Four of these, 800,000 a year, earth a disk drive's casing to a steel bay and take up the tray's side play, pressing the wall with a few newtons through 500 swaps. Measured from the centre of an M3 drive-screw hole, on the floor of a pocket 6.8 mm wide and 0.85 deep in a 3 mm plastic rail, the bay's wall stands 1.2 mm out; one way, the rail is cut through 3.9 mm wide from 5.0 to 8.2 mm, beside a 1.9 mm thick wall. The other way the floor drops another 0.85 mm from 3.9 to 16.3 mm, the rail is open 4.5 mm wide from there to 24.3, and an inner pocket 0.25 mm deep runs on to 27; the drive lies against that inner face, and the screw's 90° head needs a 5 mm seat.

Spring, conductor and washer in one piece means spring strip: 0.2 mm stainless 301, stamped and bent in a progressive die.

A 6.4 mm wide plate carries the countersunk eye, so the screw clamps the clip in the earth path. At one end the strip turns back through 180° with a 1.9 mm opening and grips the wall. At the other it steps down 0.5 mm into the deeper floor, and that shoulder stops the clip sliding back off its hook.

The leaf then rises into an arch of 9 mm radius, whose crest is 1.64 mm above the pocket's floor. The wall is at 1.2, so it is pressed 0.44 mm. The floor under the neck leaves about 0.35 mm for the leaf to sink.

The leaf passes through the rail and ends in a 2.6 mm wide tongue that lies 0.05 mm below the rail's inner face, clear of the drive while the tray is out of the bay. In the bay the pressed arch pushes the tongue onto the drive's casing, which props the leaf: it then presses the wall with about 3 N, where a free end would give only 0.6 N. The tight bends have an inside radius of 0.95 mm, nearly five thicknesses, to suit hard strip.

The part in CadQuery (millimetres):

```python
"""Side clip. About its eyelet, on the pocket's floor; the hook lies toward +x."""

from math import cos, radians, sin
import cadquery as cq

HOLE_PITCH = 76.6
RAIL_T = 3
POCKET_DEEP = 0.85
INSIDE_DEEP = 0.25  # the tongue's pocket is shallow and runs out at the upper edge
PLATE_FROM = 34.4
TAIL_FROM = 43.3
CLIP_T, CLIP_W, CLIP_R = 0.2, 4.2, 0.95
PLATE_W, PLATE_ENDS, TONGUE_W, TONGUE_L = 6.4, (-3.7, 3.2), 2.6, 2
SINK_D, EYE_D = 5, 4.7  # hard strip takes no deep dimple, so the eye is coined
HOOK_W, HOOK_L, TAIL_L = 3.6, 1.4, TAIL_FROM - HOLE_PITCH / 2
STEP, STEP_L, NECK_L, RISE, RISE_L, ARCH_R, FALL, TIP_FLAT = 35, 0.2, 3, 28, 1.6, 9, 30, 2.8
CLIP_LEAF = [(HOOK_L, 180, CLIP_R), (TAIL_FROM - PLATE_FROM, STEP, CLIP_R), (STEP_L, -STEP, CLIP_R), (NECK_L, -RISE, CLIP_R), (RISE_L, RISE + FALL, ARCH_R)]


def block(xs, ys, zs):
    """A box between two values on each axis."""
    spans = [sorted(s) for s in (xs, ys, zs)]
    return cq.Workplane("XY").box(*(b - a for a, b in spans), centered=False).translate(tuple(a for a, _ in spans))


def both(size, about=0):
    return about - size / 2, about + size / 2


def bent_path(start, heading, bends, last, t):
    """The middle line of a bent strip, as (x, y, heading) at its start, at each
    bend's start, middle and end, and at its end; positive angles turn left."""
    x, y = start
    path = [(x, y, heading)]
    for flat, angle, r in bends:
        x, y = x + flat * cos(radians(heading)), y + flat * sin(radians(heading))
        path.append((x, y, heading))
        turn = (r + t / 2) * (1 if angle > 0 else -1)
        a = radians(heading)
        for h in (heading + angle / 2, heading + angle):
            b = radians(h)
            path.append((x + turn * (sin(b) - sin(a)), y + turn * (cos(a) - cos(b)), h))
        x, y, heading = path[-1]
    path.append((x + last * cos(radians(heading)), y + last * sin(radians(heading)), heading))
    return path


def strip(middle, t):
    """The section of a bent strip."""
    left, right = [
        [(x - way * t / 2 * sin(radians(h)), y + way * t / 2 * cos(radians(h))) for x, y, h in middle]
        for way in (1, -1)
    ]
    section = cq.Workplane("XZ").moveTo(*left[0])
    for side in (left, right[::-1]):
        if side is not left:
            section = section.lineTo(*side[0])
        for i in range(1, len(side) - 1, 3):
            section = section.lineTo(*side[i]).threePointArc(side[i + 1], side[i + 2])
        section = section.lineTo(*side[-1])
    return section.close()


def landed(start, heading, bends, level, angle, r, t):
    """The bends, and a last one after which the strip's middle runs flat at this level."""
    reached = bent_path(start, heading, bends, 1, t)[-1][1]
    return bends + [(1 + (reached - level - (r + t / 2) * (1 - cos(radians(angle)))) / sin(radians(abs(angle))), angle, r)]


CLIP_START = (TAIL_L - HOOK_L, -2 * CLIP_R - CLIP_T / 2)
CLIP_BENDS = landed(CLIP_START, 0, CLIP_LEAF, POCKET_DEEP + INSIDE_DEEP - RAIL_T - CLIP_T / 2, -FALL, CLIP_R, CLIP_T)

middle = bent_path(CLIP_START, 0, CLIP_BENDS, TIP_FLAT, CLIP_T)
clip = strip(middle, CLIP_T).extrude(CLIP_W / 2, both=True)
tip = middle[-1][0]
for y in (1, -1):
    clip = clip.cut(block((tip - 1, tip + TONGUE_L), (y * TONGUE_W / 2, y * CLIP_W), both(2 * RAIL_T)))
    clip = clip.cut(block((0, 2 * TAIL_L), (y * HOOK_W / 2, y * CLIP_W), both(2 * RAIL_T)))

plate = block(PLATE_ENDS, both(PLATE_W), (0, CLIP_T)).edges("|Z").fillet(0.5)

result = (
    clip.union(plate)
    .copyWorkplane(cq.Workplane("XY", origin=(0, 0, CLIP_T)))
    .pushPoints([(0, 0)])
    .cskHole(EYE_D, SINK_D, 90, depth=1)
)
```
